Nine of these, inside the rim of a drone's round plastic lid, pull it down on a foam gasket when the lid is turned 6° by hand. Heights count from the hull's ledge, radii from its axis: a fixed pin, 6 mm thick and radial, lies 7 mm up and reaches from the lip at 162 mm out to 168 mm; the gasket, 5 mm thick before it is squeezed, lies on the ledge from 173 mm outward; and the lid's underside slopes from radius 176 mm at 3.4 mm up to 166 mm at 15 mm up. Each hook holds 11 N, must draw the lid down by 1.6 mm and stop its turn, and has to allow for the lip swelling outward by 1.3 mm in damp heat. We need 1,080 a year.

The hook has to catch a pin 1.6 mm too low for it, pull, and stop. Its finger therefore starts with a ramp 10 mm long that falls 2.2 mm, which leaves 0.6 mm to find the pin. A 6 mm level land follows, then a closed end 6 mm thick as the stop.

Radially the hook runs from 164 mm, 2 mm clear of the lip, so 1.3 mm of swelling fits. A wall outside the slot joins the finger along its whole length, so the finger works as a short shelf, 3.4 mm thick at the land. With 11 N about 4 mm from the wall, over 6 mm of length, it sees roughly 4 MPa, and the 2.5 mm wall beside it about 10.

At about a thousand small pieces a year I print it solid in ASA, which hardly swells in damp air and stays stiff in the heat. It is printed standing on its closed end, so that the shelf bends within the layers and not across them. The sloping outer face follows the lid with a gap for glue.

The part in build123d (millimetres):

```python
"""Lid hook, placed as in the closed lid: z is the hull's axis, and z = 0 lies 40 below the ledge."""

import functools
import math
from build123d import *

HULL_R = 194
LEDGE_Z = 40
LIP_R = 162
DOME_H = 110
LID_WALL = 1.7
DOME = [(330, 16), (210, 18), (120, 30)]  # from the crown down: radius and angle of each arc
RECESS_Z, RECESS_Y, RECESS_LEAN, RECESS_R, RECESS_EDGE_R = 63, 95, 28, 14, 4
GASKET_IN = 173
GASKET_T = 5
LID_PIN_Z, LID_PIN_D, LID_PIN_L = 47, 6, 6  # each is gauged from the ledge beside it, and each hook from the rim, so neither need be flat
HOOK_PLAY, HOOK_Z, HOOK_TOP, HOOK_STOP, HOOK_LAND, HOOK_RAMP = 2, 40.6, 55, 6, 6, (10, 2.2)  # radial play, of which the lip's swelling takes 1.3; the ramp's length and rise
LATCH_TILT = 30
LATCH_R = 181
LATCH_Z = 33.5
GLUE_GAP = 0.3
LATCH_FLAT = Plane((-LATCH_R, 0, LATCH_Z), x_dir=Vector(0, 0, 1).rotate(Axis.Y, LATCH_TILT), z_dir=Vector(-1, 0, 0).rotate(Axis.Y, LATCH_TILT))


def polar(r, angle):
    return r * math.cos(math.radians(angle)), r * math.sin(math.radians(angle))


@functools.cache
def lid_body(inset):
    """The lid's dome as a solid that runs on below its rim, or with inset the room under it."""
    lean = math.radians(RECESS_LEAN)
    foot = (RECESS_Y - inset * (1 - math.sin(lean)) / math.cos(lean), RECESS_Z - inset)
    with BuildPart(mode=Mode.PRIVATE) as body:
        with BuildSketch(Plane.XZ):
            with BuildLine():
                at, way = Vector(0, DOME_H - inset), Vector(1, 0)
                for radius, angle in DOME:
                    arc = JernArc(at, way, radius - inset, -angle)
                    at, way = arc @ 1, arc % 1
                Polyline(at, (0, at.Y), (0, DOME_H - inset))
            make_face()
        revolve(axis=Axis.Z)
        with BuildSketch(Plane.YZ) as recess:
            Polygon(foot, (HULL_R, foot[1]), (HULL_R, foot[1] + 60), (foot[0] - 60 * math.tan(lean), foot[1] + 60), align=None)
            fillet(recess.vertices().sort_by_distance(foot)[0], RECESS_R + inset)
            mirror(about=Plane.YZ)
        extrude(amount=HULL_R, both=True, mode=Mode.SUBTRACT)
        rims = [e for e in body.edges() if (e @ 0.5).Z > foot[1] - 1 and abs((e @ 0.5).Y) > 50 and e.geom_type != GeomType.LINE]
        fillet(rims, RECESS_EDGE_R - inset)
        split(bisect_by=LATCH_FLAT.offset(-inset), keep=Keep.BOTTOM)
    return body.part


HOOK_R = LIP_R + LID_PIN_L / 2
HOOK_SPAN, HOOK_TURN = math.degrees((HOOK_STOP + HOOK_LAND + HOOK_RAMP[0]) / HOOK_R), math.degrees((HOOK_STOP + LID_PIN_D / 2) / HOOK_R)  # from its closed end to its mouth, and to its pin

inside, outside, clear = LIP_R + HOOK_PLAY, GASKET_IN - 0.5, LEDGE_Z + GASKET_T + 0.5
land, stop, knee, (ramp, rise) = LID_PIN_Z - LID_PIN_D / 2, LID_PIN_D / 2, LID_PIN_D / 2 - HOOK_LAND, HOOK_RAMP
at_pin = Plane(polar(LIP_R, -HOOK_TURN), x_dir=polar(1, 90 - HOOK_TURN), z_dir=polar(1, -HOOK_TURN))
with BuildPart() as hook:  # bonded to the dome on a fixture; its closed end lies on y = 0
    with BuildSketch(Plane.XZ):
        Polygon((inside, HOOK_Z), (outside, HOOK_Z), (outside, clear), (outside + 1, clear), (outside + 1, HOOK_TOP), (inside, HOOK_TOP), align=None)
    revolve(axis=-Axis.Z, revolution_arc=HOOK_SPAN)
    add(lid_body(LID_WALL + GLUE_GAP / 2), mode=Mode.INTERSECT)
    with BuildSketch(at_pin):  # the pin's way: ramp, land and stop
        Polygon((stop, land), (stop, HOOK_TOP), (knee - 2 * ramp, HOOK_TOP), (knee - 2 * ramp, land - 2 * rise), (knee, land), align=None)
    extrude(amount=LID_PIN_L + HOOK_PLAY, mode=Mode.SUBTRACT)
    with BuildSketch(at_pin), Locations((stop, LID_PIN_Z + 2)):  # no feather edge beside it
        Rectangle(3 * ramp, LID_PIN_D, align=(Align.MAX, Align.MIN))
    extrude(amount=2 * LID_PIN_L, mode=Mode.SUBTRACT)

result = hook.part
```
